Job: fix the two ends of an open toothed belt to a sliding block, so that the belt pulls a collector's carriage.

Take the belt's centre line as x = 0, inward positive, and the block's flat underside as z = 0.

- Belt: 2 mm pitch, 6 mm wide, 0.8 mm thick without its teeth. Its back lies on the underside, teeth down. The two ends meet halfway along this part.
- Block: underside from x −6 to x 26, 62 mm long, with two M4 threads at x 20.5, 20 mm apart along the belt.
- Pull: 47 N either way, with frequent reversals. With the belt's preload, one end sees up to 71 N.
- The belt's return run passes 13 mm below the underside.
- An outer wall stands at x −7.
- The belt is changed in service with a hex key.
- Yearly need: 200.

A small plate pressed up by two screws is enough, so it is sawn from 5 mm 6061-T6 flat bar, 30 × 32 mm, and the mill cuts the belt's rebate and the holes.

The rebate is 8 mm wide and 0.6 mm deep, open to the outside so the belt can be laid in from there. A 0.8 mm belt is squeezed by a quarter while the rest of the plate sits flat on the block, so the squeeze doesn't depend on how hard the screws are turned. Each belt end is held over 16 mm.

At a friction of 0.3 on two faces, 71 N needs 118 N of pressure per end, 237 N in all. With 20.5 mm from screws to belt, the section through the holes sees 237 × 20.5 / 96 mm³ = 51 MPa, which 5 mm carries easily. Its underside stays 8 mm above the return run.

The rebate is plain and has no room for the belt's teeth, so they are shaved off over those 16 mm, and the grip has to be proved by a pull test.

The part in build123d (millimetres):

```python
"""Belt clamp. Here the belt's centre line lies at x = 138 and inward is -x; z = 0 is the block's underside."""

from build123d import *

UP = (0, 0, 1)
DOWN = (0, 0, -1)
RIGHT = (1, 0, 0)
BACK = (0, 1, 0)
SIDES = (-1, 1)
CLEAR = {3: 3.4, 4: 4.5, 5: 5.5, 6: 6.6}
SLIDER_X = (112, 144)
SLIDER_SCREW_X = 117.5
CLAMP_SCREWS = 20
CLAMP_T = 5
CLAMP_GAP = 0.6
INDEX_BELT_X = 138


def at(point, way=UP, x=None):
    """A place whose z points along way."""
    return Location(Plane(point, x_dir=x or (BACK if abs(Vector(way).X) > 0.9 else RIGHT), z_dir=way))


def block(x0, x1, y0, y1, z0, z1, mode=Mode.ADD):
    with Locations(((x0 + x1) / 2, (y0 + y1) / 2, (z0 + z1) / 2)):
        Box(abs(x1 - x0), abs(y1 - y0), abs(z1 - z0), mode=mode)


def stub(d, length, points=((0, 0, 0),), way=UP, mode=Mode.ADD):
    """Cylinders that start at the points and run along way."""
    with Locations(*[at(p, way) for p in points]):
        Cylinder(d / 2, length, align=(Align.CENTER, Align.CENTER, Align.MIN), mode=mode)


def drill(d, depth, points=((0, 0, 0),), way=UP):
    stub(d, depth, points, way, Mode.SUBTRACT)


with BuildPart() as clamp:
    block(SLIDER_X[0], INDEX_BELT_X + 4, -16, 16, -CLAMP_T, 0)
    block(INDEX_BELT_X - 4, INDEX_BELT_X + 4, -16, 16, -CLAMP_GAP, 0, Mode.SUBTRACT)  # squeezes the belt by a quarter
    drill(CLEAR[4], 2 * CLAMP_T, [(SLIDER_SCREW_X, s * CLAMP_SCREWS / 2, 0) for s in SIDES], DOWN)

result = clamp.part
```
